This is the roof of a clear benchtop cabinet that keeps electronics dry under nitrogen. It rests on four walls of 6 mm clear static-dissipative PVC and must join them gas-tight. Their outer faces measure 586 mm across and 620 mm front to back.

Datum: middle of the front edge, x to the right, y to the rear.

- A ground bar sits on top, held by two M3 screws from below at x = 235.7 and 260.3, y = 594.
- Earth tapes land on the left edge at y = 9 and on both side edges at y = 465.
- No metal links the tapes to the bar. The roof itself must carry the charge, at under 1 GΩ to earth.

Design for 3.4 kPa inside. The contents must stay visible. The roof is wiped with diluted isopropanol and used at 0 to 40 °C. We build 400 a year.

Charge has to cross this panel from the tapes to the ground bar, so it is clear static-dissipative PVC. Ordinary PVC would break that path. The same plastic as the walls also lets solvent cement make the gas-tight joint, and it stands diluted isopropanol.

The panel is routed from flat sheet to 586 x 620 mm, so it covers the full 6 mm width of every wall's upper edge. The free span inside the walls is 574 x 608 mm. At 6 mm thick, 3.4 kPa gives about 0.31 x 0.0034 x 574² / 6² = 9.6 MPa, well below PVC's yield of roughly 50 MPa. This formula is meant for small bulges. With PVC's stiffness of about 3000 MPa it would imply a bulge of 0.05 x 0.0034 x 574⁴ / (3000 x 6³) = 28 mm, far more than the sheet's thickness. The sheet then also carries load by stretching, so the true bulge and stress are lower and 9.6 MPa errs on the safe side.

Two 3.4 mm holes pass the ground bar's M3 screws. The upper outer edge has a 0.5 mm chamfer, because hands and wipes meet it. The lower edge stays square, which keeps the cemented joint at full width.

The part in build123d (millimetres):

```python
"""Top."""

from build123d import *

M3_CLEAR = 3.4
WIDTH = 586
DEPTH = 620
WALL = 6
EDGE_BREAK = 0.5
BAR_AT = (248, 596.5)
BAR_PITCH = 8.2
BAR_FEET = [(s * 1.5 * BAR_PITCH, -2.5) for s in (-1, 1)]
TOP_HOLES = [(BAR_AT[0] + x, BAR_AT[1] + y, M3_CLEAR) for x, y in BAR_FEET]


def outline(xs, ys, radius=0, holes=()):
    """A rectangle between two x and two y, with holes (x, y, d)."""
    with BuildSketch() as shape:
        with Locations((sum(xs) / 2, sum(ys) / 2)):
            Rectangle(xs[1] - xs[0], ys[1] - ys[0])
        if radius:
            fillet(shape.vertices(), radius)
        for x, y, d in holes:
            with Locations((x, y)):
                Circle(d / 2, mode=Mode.SUBTRACT)
    return shape.sketch


def about(size, middle=0):
    return middle - size / 2, middle + size / 2


def make_panel(xs, ys, holes=(), thickness=WALL):
    with BuildPart() as panel:
        extrude(outline(xs, ys, holes=holes), thickness)
    return panel.part


with BuildPart() as top:
    add(make_panel(about(WIDTH), (0, DEPTH), TOP_HOLES))
    chamfer(top.faces().sort_by(Axis.Z)[-1].outer_wire().edges(), EDGE_BREAK)

result = top.part
```
